A tube holder in a small centrifuge hangs in a hoop, and the hoop swings on two pins. Design the hoop.

From the hoop's centre: the holder's round body is 19.9 mm across and drops through from above. It must lift out freely. Its shoulder, up to 22.7 mm across, rests on the hoop and will be shaped to suit it. The two pins lie on one line through the centre. Each has a flat head 4 mm across, and the head faces meet the hoop 12.6 mm either side of the centre. They are joined to it for good.

At top speed the hoop carries 341 N square to its plane, spread evenly round it and held at the two pins. Keep stress under a third of yield, joints included. It meets water, ethanol and steam. 20,000 a year.

Held at two points and loaded all round, the hoop bends most at the pins. I use round wire of stainless 17-4PH, which stays strong at a weld, bent to a circle and butt-welded.

The bore is 20.2 mm, which leaves the holder 0.3 mm of play. The wire is 3 mm. Half the load acts 7.4 mm from the pin line and is shared by two ends: 341 / 2 × 7.4 / 2 = 630 N mm. Over 2.5 mm³ at the weakest section that is about 250 MPa, just inside a third of yield at about 253. Wire of 2.5 mm would reach over 400 MPa.

Two parallel flats, 0.5 mm deep, are ground in one pass and give the pin heads their faces at 12.6 mm. The butt joint goes 30 degrees from a pin, where bending is about a fifth of its peak.

The model, in build123d:

```python
"""Ring. Butt-welded wire hoop with a flat for each stub."""

from build123d import *

WIRE_D = 3  # carries the pull at top speed at under a third of its yield as welded
RING_BORE = 20.2
WELD_FLAT = 0.5  # depth of the flat that a stub's head is welded to
RING_R = (RING_BORE + WIRE_D) / 2
STUB_Y = RING_R + WIRE_D / 2 - WELD_FLAT

with BuildPart() as ring:
    Torus(RING_R, WIRE_D / 2)
    Box(3 * RING_R, 2 * STUB_Y, 2 * WIRE_D, mode=Mode.INTERSECT)

result = ring.part
```
